Please design the shaft of a small servo motor, 10,000 a year. All depths run rearward from the flange face.

- Pinion, −18 to −8: seven teeth, right-handed, module 0.5, helix 38°, pressure angle 20°, shift 0.55, 6 mm over the tips
- Seal lip on 10 mm, −0.6 to 2.4
- Front bearing, bore 12, 4 to 12, pushed on from the front
- Rotor core, bore 12 H7, 13 to 29.5, pressed
- Rear bearing, bore 8, 36.5 to 43.5, with a DIN 471 circlip behind it
- Brake hub, bore 7 with a flat 3.1 from the axis, 46.5 to 51.8
- Dust seal on 6 mm, 76.5 to 78.5
- Code wheel, bore 4 H7, from a stop at 86.1 to 94.6, with an M3 set screw at 91.85

A hard stop brings 0.6 N m, 300 N sideways at −13 and 211 N of thrust on the rear bearing. We can't grind gear teeth.

The sideways load settles the steel. Where the tooth gaps run out, 6 mm behind the load, the round core is 3.9 mm, so bending is 300 × 6 / (π × 3.9³ / 32) = 310 MPa. 42CrMo4 carries that and hardens by induction, which the teeth and the seal's journal need. The shaft is turned from bar and hobbed, and only its round seats are ground.

The gaps rise on the hob's radius into a neck that widens to 8.6 mm, so there is no sharp step at the weakest place. A 15 mm collar separates the front bearing from the core. Behind it the diameters only fall, 12, 11, 8, 7, 6 and 4, so each piece there slides on from the rear. The 11 mm step is the rear bearing's shoulder and takes the rearward thrust.

The core's seat is 0.04 mm over size for its press. The hub and the set screw each get a flat, both on the same side, so one setting mills them.

CAD program (build123d, mm):

```python
"""Pinion shaft."""

import math
from build123d import *

SEAL = (10, 17, 3)
DUST_SEAL = (6, 12, 2)
FRONT_BEARING = (12, 28, 8)  # 6001 with C3 clearance
REAR_BEARING = (8, 22, 7)  # 608 with C3 clearance
WAVE_Z = 2.6
WAVE_H = 1.4
FRONT_BEARING_Z = WAVE_Z + WAVE_H
REAR_BEARING_Z = 36.5
CIRCLIP_Z = REAR_BEARING_Z + REAR_BEARING[2]
CIRCLIP_GROOVE = 7.6
CIRCLIP_SLOT = 0.9
STACK_Z = 13
CORE_BORE = 12
CORE_L = 16.5
PINION_TEETH, MODULE, HELIX, SHIFT, PRESSURE_ANGLE = 7, 0.5, 38, 0.55, 20
PITCH_D = MODULE * PINION_TEETH / math.cos(math.radians(HELIX))
PINION_D = PITCH_D + 2 * MODULE * (1 + SHIFT)
PINION_Z = (-18, -8)
NECK_D, NECK_Z = 8.6, -3
HOB_D, RUN_OUT_W, RUN_OUT_Z, RUN_OUT_ARC = 19, 1, -7, (-11, 36)  # the gaps run out at one width
COLLAR_D = 15
ABUTMENT_D = 11
CODE_SEAT_D, CODE_SEAT_FLAT, CODE_SEAT_PLAY, SHAFT_END_Z = 4, 1.6, 0.01, 95
SHAFT_PRESS = 0.04
BEARING_PRESS = 0.004  # k5
HUB_Z = 46.5
HUB_BORE = 7
HUB_FLAT = 3.1
HUB_L = 5.3
HUB_PLAY = 0.08
SENSOR_RING, SENSOR_Z = (10, 17, 2), 86.1  # the code wheel stops on the shaft's shoulder at this depth
CODE_FLANGE_T = 1
CODE_DISC_Z = SENSOR_Z + SENSOR_RING[2] + CODE_FLANGE_T


def tan(degrees):
    return math.tan(math.radians(degrees))


def polar(radius, degrees):
    return radius * math.cos(math.radians(degrees)), radius * math.sin(math.radians(degrees))


def level(z):
    return Plane.XY.offset(z)


def outline(points, plane=Plane.XY):
    """A polygon; a third number rounds that corner."""
    with BuildSketch(plane) as sketch:
        with BuildLine():
            Polyline(*[p[:2] for p in points], close=True)
        make_face()
        for p in points:
            if len(p) > 2:
                fillet(sketch.vertices().sort_by_distance((p[0], p[1], 0))[0], p[2])
    return sketch.sketch


def section(*points):
    """Half the section of a round piece, as (radius, z)."""
    return outline(points, Plane.XZ)


def ring_section(bore, outside, z0, z1):
    return section((bore / 2, z0), (outside / 2, z0), (outside / 2, z1), (bore / 2, z1))


def circles(places, d, z=0):
    with BuildSketch(level(z)) as sketch:
        with Locations(*places):
            Circle(d / 2)
    return sketch.sketch


def involute_outline(z):
    """The pinion's teeth across the axis."""
    angle = math.atan(tan(PRESSURE_ANGLE) / polar(1, HELIX)[0])
    base, tip, root = PITCH_D / 2 * math.cos(angle), PINION_D / 2, PINION_D / 2 - 2.25 * MODULE
    at_base = (math.pi / 2 + 2 * SHIFT * tan(PRESSURE_ANGLE)) / PINION_TEETH + math.tan(angle) - angle

    def half(r):
        roll = math.acos(min(base / r, 1))
        return math.degrees(at_base - math.tan(roll) + roll)

    radii = [base + (tip - base) * k / 5 for k in range(6)]
    with BuildSketch(level(z)) as sketch:
        with BuildLine():
            for a in (360 * k / PINION_TEETH for k in range(PINION_TEETH)):
                after = a + 360 / PINION_TEETH
                Spline(*[polar(r, a - half(r)) for r in radii])
                ThreePointArc(polar(tip, a - half(tip)), polar(tip, a), polar(tip, a + half(tip)))
                Spline(*[polar(r, a + half(r)) for r in radii])
                ThreePointArc(polar(base, a + half(base)), polar(root, (a + after) / 2), polar(base, after - half(base)))
        make_face()
    return sketch.sketch


def shaft_steps():
    """The shaft behind the pinion, as (diameter, from, to)."""
    collar = FRONT_BEARING_Z + FRONT_BEARING[2]
    return {
        "seal": (SEAL[0], NECK_Z + 1.5, FRONT_BEARING_Z - 0.8),
        "front bearing": (FRONT_BEARING[0] + BEARING_PRESS, FRONT_BEARING_Z - 0.8, collar),
        "collar": (COLLAR_D, collar, STACK_Z),
        "core": (CORE_BORE + SHAFT_PRESS, STACK_Z, STACK_Z + CORE_L),
        "abutment": (ABUTMENT_D, STACK_Z + CORE_L, REAR_BEARING_Z),
        "rear bearing": (REAR_BEARING[0] + BEARING_PRESS, REAR_BEARING_Z, HUB_Z),
        "brake hub": (HUB_BORE - HUB_PLAY, HUB_Z, HUB_Z + HUB_L + 0.5),
        "dust seal": (DUST_SEAL[0], HUB_Z + HUB_L + 0.5, SENSOR_Z),
        "code wheel": (CODE_SEAT_D - CODE_SEAT_PLAY, SENSOR_Z, SHAFT_END_Z),
    }


def shaft_profile(grind=0):
    """(radius, z) from the pinion's tip to the rear end; grind is stock on the seats. The front bearing's seat starts with a lead-in, those behind it end with one."""
    points = [(PINION_D / 2 - 0.5, PINION_Z[0]), (PINION_D / 2, PINION_Z[0] + 0.5), (PINION_D / 2, PINION_Z[1]), (NECK_D / 2, NECK_Z)]
    for name, (d, start, end) in shaft_steps().items():
        r = d / 2 + (0 if name in ("collar", "abutment") else grind)
        if name in ("seal", "collar"):
            points += [(r, start), (r, end)]
        elif name == "front bearing":
            points += [(r - 0.3, start), (r, start + 0.6), (r, end)]
        else:
            points += [(r, start), (r, end - 0.5), (r - (0.3 if name in ("dust seal", "code wheel") else 0.2), end)]
    return points


SHAFT_FLATS = [(HUB_FLAT - HUB_PLAY / 2, *shaft_steps()["brake hub"][1:]), (CODE_SEAT_FLAT, CODE_DISC_Z, SHAFT_END_Z)]


def twist(z):
    return math.degrees((z - PINION_Z[0]) * tan(HELIX) / (PITCH_D / 2))


RUN_OUT_FLOOR = PINION_D / 2 - 2.25 * MODULE + 0.1
RUN_OUT_ANGLES = [twist(RUN_OUT_Z) + 360 * (k + 0.5) / PINION_TEETH for k in range(PINION_TEETH)]


def gap_run_out():
    """A tooth gap rises out of the neck on the hob's radius; x is radial, z runs along the gap."""
    hob = Axis((RUN_OUT_FLOOR + HOB_D / 2, 0, 0), (0, 1, 0))
    with BuildSketch() as flute:
        with Locations((RUN_OUT_FLOOR, 0)):
            SlotOverall(NECK_D / 2, RUN_OUT_W, align=(Align.MIN, Align.CENTER))
    with BuildPart() as groove:
        revolve(flute.sketch.rotate(hob, RUN_OUT_ARC[0]), axis=hob, revolution_arc=RUN_OUT_ARC[1] - RUN_OUT_ARC[0])
    return groove.part


face = PINION_Z[1] - PINION_Z[0]
groove = gap_run_out()
with BuildPart() as shaft:
    revolve(section((0, PINION_Z[0]), *shaft_profile(), (0, SHAFT_END_Z)), axis=Axis.Z)
    revolve(ring_section(CIRCLIP_GROOVE, ABUTMENT_D, CIRCLIP_Z, CIRCLIP_Z + CIRCLIP_SLOT), axis=Axis.Z, mode=Mode.SUBTRACT)
    for high, start, end in SHAFT_FLATS:
        with Locations((0, high, start)):
            Box(HUB_BORE, HUB_BORE, end - start, align=(Align.CENTER, Align.MIN, Align.MIN), mode=Mode.SUBTRACT)
    # seven right-handed helical teeth, whose gaps run out into the neck
    teeth = Solid.extrude_linear_with_rotation(involute_outline(PINION_Z[0]).face(), (0, 0, PINION_Z[0]), (0, 0, face), twist(PINION_Z[1]))
    extrude(circles([(0, 0)], 2 * PINION_D, PINION_Z[0]), amount=face, mode=Mode.SUBTRACT)
    add(teeth)
    revolve(section((PINION_D / 2 - 1.5, PINION_Z[0] - 1), (PINION_D, PINION_Z[0] - 1), (PINION_D / 2 + 1, PINION_Z[0] + 1.5)), axis=Axis.Z, mode=Mode.SUBTRACT)
    with Locations(*[Pos(0, 0, RUN_OUT_Z) * Rot(0, 0, a) * Rot(-HELIX, 0, 0) for a in RUN_OUT_ANGLES]):
        add(groove, mode=Mode.SUBTRACT)

result = shaft.part
```
